The drive plate closes one end of a linear axis and holds the screw's thrust bearing. Datum: the body's end face, with x from the middle and z from the underside.

- Body: M5 threads at (±68.5, 31) and (±51, 8.5), 5 mm dowels at (±39, 8.5). Leave the mouths of its flank slots (z 40.5) and its toe grooves (z 3.5 to 13.5) open.
- Bearing: 45 x 25 at z 32.5, standing 1 mm into the body, held by a ring with six M3 on a 52 circle.
- Motor side: a housing with a 40.96 x 2.5 spigot and M6 screws at (±25.5, 20.5 and 44.5).
- Inside: barbed bumper stems at (±52, 42.5), 5 mm stop pins at (±36, 42.5).
- Top: sealing strips at x ±45, z 53.35, each held 8 mm out from the datum by a 3 mm pin and a clamp with two M3, 33 apart about the pin; and an arched cover 31.5 in radius about the screw, 1.5 thick, whose edges lie on the plate at z 50.

Thrust is 2,600 N either way. The plate must not touch the bed. Yearly need: 1,000.

The screw runs true only if the bearing seat is true to the dowels. I mill the plate from 6061-T6 and cut seat, register, dowel holes and inner face in one holding.

The plate is 15 thick. A boss adds 13, so that the 45 mm seat can be 24 deep and still leave 4 mm for a 41 mm register, which centres the housing. The step between the two bores is the bearing's shoulder: 2,600 / (π/4 × (45² - 41²)) = 10 MPa.

The outline starts 0.5 above the bed. It is notched at both sides for the slots and grooves, and arched on top to close the cover's ridge.

Each bumper hole is 3.5 for the first 4 mm and 4.5 behind, a step for a barb. The stop pins sit 7 deep on flat floors, so a blow goes into solid metal. M3 threads in the top hold the strip clamps.

The part in FreeCAD (millimetres):

```python
"""Drive plate."""

import math
import FreeCAD as App
import Part
from FreeCAD import Vector

WIDTH = 150
HALF = WIDTH / 2
COVER_Z = 54  # top of the covers
SCREW_Z = 32.5
LANE_X = 45  # rails, slots and sealing strips
LEAD_IN = 0.5  # chamfer of bores, spigots and outer edges
PIN_FIT = 0.02  # dowel holes are reamed this much under the pin where it is pressed in, and over it where it slips
SIDES = (1, -1)
TAP_DRILL = {3: 2.5, 4: 3.3, 5: 4.2, 6: 5, 8: 6.8, 16: 14.5}
CLEARANCE = {3: 3.4, 4: 4.5, 5: 5.5, 6: 6.6}
COUNTERBORE = {3: 6.2, 4: 7.5, 5: 9.5, 6: 11}
TOE_X = 68.5
TOE_GROOVE_Z = 13.5
FLANK_SLOT_Z = 40.5
END_SCREWS = [(s * x, z) for s in SIDES for x, z in ((68.5, 31), (51, 8.5))]
END_DOWELS, END_DOWEL_D, END_DOWEL_L = [(s * 39, 8.5) for s in SIDES], 5, 12  # they set each bearing seat true to the rail seats
RIDGE_R = 31.5
RIDGE_WALL = 1.5
EAVES_Z, EAVES_R, LEDGE_Z = 51.5, 3.5, 50  # undersides of the covers
LEDGE_X = 25  # the centre cover lies on the end plates from here outward
SLOT_W, COVER_PLAY = 19, 0.3
STRIP_T = 0.15
GROOVE_Z = 53.5
STRIP_Z = GROOVE_Z - STRIP_T
CLAMP_L = 40
CLAMP_Y = 8
CLAMP_PITCH = 33
STRIP_PIN_D = 3
STRIP_PIN_Z = 47.5  # foot of the pin
CLAMP_THREAD = (9.5, 11.5)
CLAMP_SCREW_X = [s * LANE_X + e * CLAMP_PITCH / 2 for s in SIDES for e in SIDES]
PLATE_T = 15
PLATE_Z = 0.5  # plates and housing stand clear of the mounting face
NOTCH_X, NOTCH_H = 72, 9
NOTCH_R = 2.2  # inside corners of the notches
SHOULDER_CHAMFER, FOOT_CHAMFER = 2, 2.5
END_SINK = 5.4
BUMPER_X, BUMPER_Z, BUMPER_HOLE = 52, 42.5, 4.5
BUMPER_NECK, BUMPER_NECK_L = 3.5, 4  # the step that a bumper's barb catches behind
BUMPER_L = 15
BUMPER_MID_X = 46
BUMPER_PITCH = 10
BUMPER_CRUSH = 6  # two bumpers take about 35 J before the carriage meets the stop pins, with its lid 2 short of the clamp screws
STOP_X, STOP_D, STOP_L = BUMPER_MID_X - BUMPER_PITCH, 5, 16
STOP_DEPTH = STOP_L - (BUMPER_L - BUMPER_CRUSH)
PIN_TIP = 0.5  # the reamer stops this far above the floor of a pin's hole, where the pin's chamfer lies
BOSS_L = 13
BOSS_W, BOSS_CORNER = 66, 4
BOSS_Y = -PLATE_T - BOSS_L
REGISTER_D = 41  # centres the coupling housing; its step to the bearing seat is the bearing's shoulder
STEP_X = LANE_X - SLOT_W / 2 + COVER_PLAY  # the strip's seat on an end plate begins here
SHOULDER_X = LANE_X + CLAMP_L / 2 + 0.5  # and ends here
FIXED_D, FIXED_W = 45, 25  # ZKLN 1545: rated 17.9 kN each way, 1600 km at the full thrust
SHOULDER_Y = 1
BEARING_Y = SHOULDER_Y - FIXED_W
RING_PCD = 52
RING_SCREWS = [(RING_PCD / 2 * math.cos(math.radians(a)), RING_PCD / 2 * math.sin(math.radians(a))) for a in range(0, 360, 60)]
RING_THREAD = (8, 10)
HOUSING_SCREWS = [(s * 25.5, SCREW_Z + e * 12) for s in SIDES for e in SIDES]
HOUSING_THREAD = (13.5, 16)
ALONG = Vector(0, 1, 0)
BACK = Vector(0, -1, 0)
UP = Vector(0, 0, 1)
DOWN = Vector(0, 0, -1)


def outline(corners):
    """A face through corners (x, y), or (x, y, radius) where the corner is rounded."""
    points = [Vector(c[0], c[1], 0) for c in corners]
    bends = []
    for i, corner in enumerate(corners):
        point = points[i]
        if len(corner) == 2:
            bends.append((point,))
            continue
        radius = corner[2]
        before = (points[i - 1] - point).normalize()
        after = (points[(i + 1) % len(points)] - point).normalize()
        half_angle = before.getAngle(after) / 2
        reach = radius / math.tan(half_angle)
        middle = point + (before + after).normalize() * (radius / math.sin(half_angle) - radius)
        bends.append((point + before * reach, middle, point + after * reach))
    edges = []
    for bend, following in zip(bends, bends[1:] + bends[:1]):
        if len(bend) == 3:
            edges.append(Part.Arc(*bend).toShape())
        edges.append(Part.LineSegment(bend[-1], following[0]).toShape())
    return Part.Face(Part.Wire(edges))


def symmetric(right):
    """The outline that has these corners on the right and their mirror images on the left."""
    return outline(right + [(-c[0], *c[1:]) for c in reversed(right)])


def across(y):
    """The cross-section plane at y, facing the motor."""
    return App.Placement(Vector(0, y, 0), App.Rotation(Vector(1, 0, 0), 90))


def slab(face, y, thickness):
    """A cross-section extruded from y towards the motor."""
    return face.extrude(UP * thickness).transformed(across(y).toMatrix())


def drilled(place, into, d, depth):
    """A hole from a place on a face into the material."""
    return [Part.makeCylinder(d / 2, depth, place, into)]


def bored(place, into, d, depth, lead=LEAD_IN):
    """A hole with a lead-in chamfer."""
    return drilled(place, into, d, depth) + [Part.makeCone(d / 2 + lead, d / 2, lead, place, into)]


def tapped(place, into, size, thread, drill=None):
    """A metric thread, and the tap drill's hole beneath it if it is blind."""
    holes = drilled(place, into, size, thread)
    if drill:
        holes += drilled(place, into, TAP_DRILL[size], drill)
    return holes


def counterbored(place, into, size, sink, depth):
    """A clearance hole with room for a socket head."""
    return drilled(place, into, CLEARANCE[size], depth) + drilled(place, into, COUNTERBORE[size], sink)


def vault(radius, width, play=0.0, corner=0.0):
    """A disc about the screw, blended into a bar that reaches up to the eaves of the centre cover."""
    r, blend_r = radius - play, EAVES_R + play
    half, height = width / 2, EAVES_Z - play - SCREW_Z
    blend_x = math.sqrt((r + blend_r) ** 2 - (height + blend_r) ** 2)
    centre = Vector(blend_x, height + blend_r, 0)
    on_bar = Vector(blend_x, height, 0)
    on_disc = centre * (r / (r + blend_r))
    middle = centre + (on_bar + on_disc - centre * 2).normalize() * blend_r
    bar_end = Vector(half - corner, height, 0)
    side_end = Vector(half, height - corner, 0)
    inset = corner * (1 - math.sqrt(0.5))
    corner_middle = Vector(half - inset, height - inset, 0)

    def at(point, s, e):
        return Vector(s * point.x, SCREW_Z + e * point.y, 0)

    edges = []
    for e in SIDES:
        if corner:
            edges.append(Part.Arc(at(side_end, e, e), at(corner_middle, e, e), at(bar_end, e, e)).toShape())
        edges.append(Part.LineSegment(at(bar_end, e, e), at(on_bar, e, e)).toShape())
        edges.append(Part.Arc(at(on_bar, e, e), at(middle, e, e), at(on_disc, e, e)).toShape())
        edges.append(Part.Arc(at(on_disc, e, e), Vector(0, SCREW_Z + e * r, 0), at(on_disc, -e, e)).toShape())
        edges.append(Part.Arc(at(on_disc, -e, e), at(middle, -e, e), at(on_bar, -e, e)).toShape())
        edges.append(Part.LineSegment(at(on_bar, -e, e), at(bar_end, -e, e)).toShape())
        if corner:
            edges.append(Part.Arc(at(bar_end, -e, e), at(corner_middle, -e, e), at(side_end, -e, e)).toShape())
        edges.append(Part.LineSegment(at(side_end, -e, e), at(side_end, -e, -e)).toShape())
    return Part.Face(Part.Wire(edges))


def plate_outline():
    """Both end plates: notched for the flank slots and toe clamps, and arched to close the centre cover's ridge."""
    low, high = FLANK_SLOT_Z - NOTCH_H / 2, FLANK_SLOT_Z + NOTCH_H / 2
    notched = symmetric([
        (TOE_X - FOOT_CHAMFER, PLATE_Z), (TOE_X, PLATE_Z + FOOT_CHAMFER), (TOE_X, TOE_GROOVE_Z, NOTCH_R), (HALF, TOE_GROOVE_Z),
        (HALF, low), (NOTCH_X, low, NOTCH_R), (NOTCH_X, high, NOTCH_R), (HALF, high),
        (HALF, COVER_Z - SHOULDER_CHAMFER), (HALF - SHOULDER_CHAMFER, COVER_Z), (STEP_X, COVER_Z), (BOSS_W / 2, EAVES_Z - COVER_PLAY),
    ])
    return [notched, vault(RIDGE_R - RIDGE_WALL, BOSS_W, COVER_PLAY)]


def boss_outline():
    return vault(RIDGE_R, BOSS_W, corner=BOSS_CORNER)


def ledge_seat(side):
    """The groove across an end plate for one ledge of the centre cover, from above."""
    inner, outer, past = side * (LEDGE_X - COVER_PLAY), side * STEP_X, NOTCH_R + COVER_PLAY
    return outline([(inner, past, NOTCH_R), (outer, past, NOTCH_R), (outer, -PLATE_T - past, NOTCH_R), (inner, -PLATE_T - past, NOTCH_R)])


def plate_pins():
    """The dowels and the stop pins in an end plate's inner face: places, diameter, depth. Both are driven home on a flat floor."""
    return (END_DOWELS, END_DOWEL_D, END_DOWEL_L / 2), ([(s * STOP_X, BUMPER_Z) for s in SIDES], STOP_D, STOP_DEPTH)


def end_plate(boss=False):
    """What both end plates share. The inner face is at y = 0."""
    slabs = [slab(face, 0, PLATE_T) for face in plate_outline()]
    if boss:
        slabs.append(slab(boss_outline(), -PLATE_T, BOSS_L))
    body = slabs[0].fuse(slabs[1:]).removeSplitter()

    cuts = []
    for s in SIDES:
        corner = Vector(min(s * STEP_X, s * SHOULDER_X), -PLATE_T, STRIP_Z)
        cuts.append(Part.makeBox(SHOULDER_X - STEP_X, PLATE_T, 1, corner))
    for side in SIDES:
        cuts.append(ledge_seat(side).extrude(UP * (COVER_Z - LEDGE_Z)).translated(Vector(0, 0, LEDGE_Z)))
    for x, z in END_SCREWS:
        cuts += counterbored(Vector(x, -PLATE_T, z), ALONG, 5, END_SINK, PLATE_T)
    for s in SIDES:
        place = Vector(s * BUMPER_X, -PLATE_T, BUMPER_Z)
        cuts += drilled(place, ALONG, BUMPER_HOLE, PLATE_T - BUMPER_NECK_L)
        cuts += drilled(place, ALONG, BUMPER_NECK, PLATE_T)
    for x in CLAMP_SCREW_X:
        cuts += tapped(Vector(x, -CLAMP_Y, STRIP_Z), DOWN, 3, *CLAMP_THREAD)
    for s in SIDES:
        cuts += bored(Vector(s * LANE_X, -CLAMP_Y, STRIP_Z), DOWN, STRIP_PIN_D - PIN_FIT, STRIP_Z - STRIP_PIN_Z + 1, 0.3)
    for places, d, depth in plate_pins():
        for x, z in places:
            cuts += bored(Vector(x, 0, z), BACK, d - PIN_FIT, depth - PIN_TIP, 0.3)
            cuts += drilled(Vector(x, 0, z), BACK, d - 0.2, depth)
    return body.cut(cuts).removeSplitter()


part = end_plate(boss=True)
holes = bored(Vector(0, 0, SCREW_Z), BACK, FIXED_D, -BEARING_Y)  # H7 seat of the ZKLN 1545 bearing
for x, z in RING_SCREWS:
    holes += tapped(Vector(x, 0, SCREW_Z + z), BACK, 3, *RING_THREAD)
holes += bored(Vector(0, BOSS_Y, SCREW_Z), ALONG, REGISTER_D, BEARING_Y - BOSS_Y)
for x, z in HOUSING_SCREWS:
    holes += tapped(Vector(x, BOSS_Y, z), ALONG, 6, *HOUSING_THREAD)

result = part.cut(holes).removeSplitter()
Part.show(result)
```
